A hanging robot's first axis turns a full circle, so its end stop has to shift: a captive pin slides along a curved slot in a 50 mm plate, at a radius of 219 mm, and is pushed along by a post on the turning side. The plate is bolted under a flat seat, the datum, and its slot will be cut to suit the pin. Below the plate the pin carries a bought polyurethane sleeve, 30 mm bore, 60 outside and 36 long, which the post meets from 52 mm below the seat downward. A lug passes 96 mm below the seat. At the drive's peak torque of 5,500 N·m the post presses with 25 kN. One per robot, 40 a year, in dust and spray.

The pin works as a cantilever out of the plate. The post's force acts in the middle of the covered sleeve, 69.5 mm below the seat, so its lever to the plate's face is 19.5 mm. On the 30 mm shank that the sleeve asks for, 25,100 × 19.5/(π × 30³/32) gives about 185 MPa. I turn it from 42CrMo4, hardened and tempered, so that the slot's edge doesn't dent it, and black it.

A 36 mm head, 5.6 mm thick, keeps the pin in the plate. It runs in a step of the slot and starts 0.4 mm below the seat, so it slides and never gets clamped.

The sleeve lies from 51 to 87 mm, held by a circlip in a groove 1.6 wide and 28.6 across. The shank ends at 92 mm: 3.4 mm of steel backs the groove, and the lug still passes 4 mm clear.

The model, in FreeCAD:

```python
"""Stop pin. The seat is at z = 0, and z points down from it, so the model stands on its head."""

import FreeCAD as App
import Part
from FreeCAD import Vector

LEAD_IN = 0.5

# rows of (diameter, from z, to z)
outer = ((36, 0.4, 6), (30, 6, 92))
grooves = ((28.6, 87, 88.6),)


def spun(profile):
    """Revolves a profile of (radius, height) about the z axis."""
    points = [Vector(r, 0, z) for r, z in profile]
    face = Part.Face(Part.makePolygon(points + points[:1]))
    return face.revolve(Vector(0, 0, 0), Vector(0, 0, 1), 360)


def ring(outside, inside, z0, z1):
    return spun([(inside / 2, z0), (outside / 2, z0), (outside / 2, z1), (inside / 2, z1)])


(head_d, head_z0, head_z1), (pin_d, pin_z0, pin_z1) = outer

# Stepped diameter, with a lead-in on each projecting edge
piece = spun([
    (0, head_z0),
    (head_d / 2 - LEAD_IN, head_z0),
    (head_d / 2, head_z0 + LEAD_IN),
    (head_d / 2, head_z1 - LEAD_IN),
    (head_d / 2 - LEAD_IN, head_z1),
    (pin_d / 2, pin_z0),
    (pin_d / 2, pin_z1 - LEAD_IN),
    (pin_d / 2 - LEAD_IN, pin_z1),
    (0, pin_z1),
])

for d, z0, z1 in grooves:
    piece = piece.cut(ring(d + 6, d, z0, z1))

result = piece
Part.show(result)
```
